One of a pair that carries a plastering blade and mortar tray behind a climbing carriage. Datum: mast centre line for Y (toward the wall), floor for Z with the carriage down, in mm.

- Two M12 bolts fix it against round bosses, 31.75 across, at (y, z) 122, 255 and 215, 290.
- The blade turns on a shoulder screw with an M10 thread, at 425, 290.
- The tray hinges on an 8 mm shoulder at 358, 408.
- A cross tube, 38.1 (Y) x 31.75 (Z), is centred at 324, 400 and butts against the inner face.
- Load at the blade pivot: 790 N down and 250 N away from the wall.
- Keep clear of a turning hub, 23 in radius, at 122, 345, and of a 19 mm pin at 90, 313.
- Both sides should use the same part; 400 a year.

All the joints lie in one plane, so a flat plate reaches them without a bend and serves either side. I laser-cut it from 6.35 mm S235; the cross tube is welded to it, and the frame is painted.

It works as an arm held at two bolts. From the rear bolt to the pivot is 210 mm, so 790 N bends it with 166 N m. There the plate is 62 mm deep with a 13 mm hole near its middle, which gives about 41 MPa. It tapers to about 46 mm at the pivot.

A tower rises from the arm to the cross tube and tray hinge. Its top is at z 419, 3 mm over the tube, which leaves a ledge for the weld. The front part slopes down under the turning hub and clears it by more than 25 mm.

The M10 thread is tapped in the plate; that gives only four turns, so a nut behind backs it up. The tray's hole is 8.3 mm, an easy fit for a hinge moved by hand.

The model, in FreeCAD:

```python
"""Head bracket."""

import math

import FreeCAD as App
import Part
from FreeCAD import Vector

T_PLATE = 6.35
CLEAR = {4: 4.5, 6: 6.6, 8: 9, 10: 10.5, 12: 13, 16: 17}
PIVOT = (425, 290)
HEAD_BOLTS = [(122, 255), (215, 290)]
TRAY_HINGE = (358, 408)


def outline(x, points):
    """A closed face in the side view (y, z); a third number rounds that corner."""
    corners = [Vector(x, p[0], p[1]) for p in points]
    bends = []
    for i, corner in enumerate(corners):
        r = points[i][2] if len(points[i]) == 3 else 0
        if not r:
            bends.append([corner])
            continue
        u = (corners[i - 1] - corner).normalize()
        v = (corners[(i + 1) % len(corners)] - corner).normalize()
        half = u.getAngle(v) / 2
        start = corner + u * (r / math.tan(half))
        middle = corner + (u + v).normalize() * (r / math.sin(half) - r)
        end = corner + v * (r / math.tan(half))
        bends.append([start, middle, end])
    edges = []
    for i, bend in enumerate(bends):
        edges.append(Part.LineSegment(bends[i - 1][-1], bend[0]).toShape())
        if len(bend) == 3:
            edges.append(Part.Arc(*bend).toShape())
    return Part.Face(Part.Wire(edges))


def prism(x, points, depth):
    return outline(x, points).extrude(Vector(depth, 0, 0))


def bosses(x, points, d, depth):
    return [Part.makeCylinder(d / 2, depth, Vector(x, y, z), Vector(1, 0, 0)) for y, z in points]


face, (y, z), (ey, ez) = -T_PLATE / 2, PIVOT, TRAY_HINGE
p = prism(face, [(98, 230, 18), (140, 230, 15), (215, 262, 30), (y + 20, z - 20, 17), (y + 20, z + 20, 17), (ey, 335, 15), (ey, ez - 20), (ey + 11, ez - 9, 6),
                 (ey + 11, ez + 11, 10), (274, ez + 11, 8), (264, 336, 15), (190, 318, 20), (98, 280, 18)], T_PLATE)
holes = bosses(face, HEAD_BOLTS, CLEAR[12], T_PLATE)
holes += bosses(face, [PIVOT], 10, T_PLATE)
holes += bosses(face, [TRAY_HINGE], 8.3, T_PLATE)

result = p.cut(holes)
Part.show(result)
```
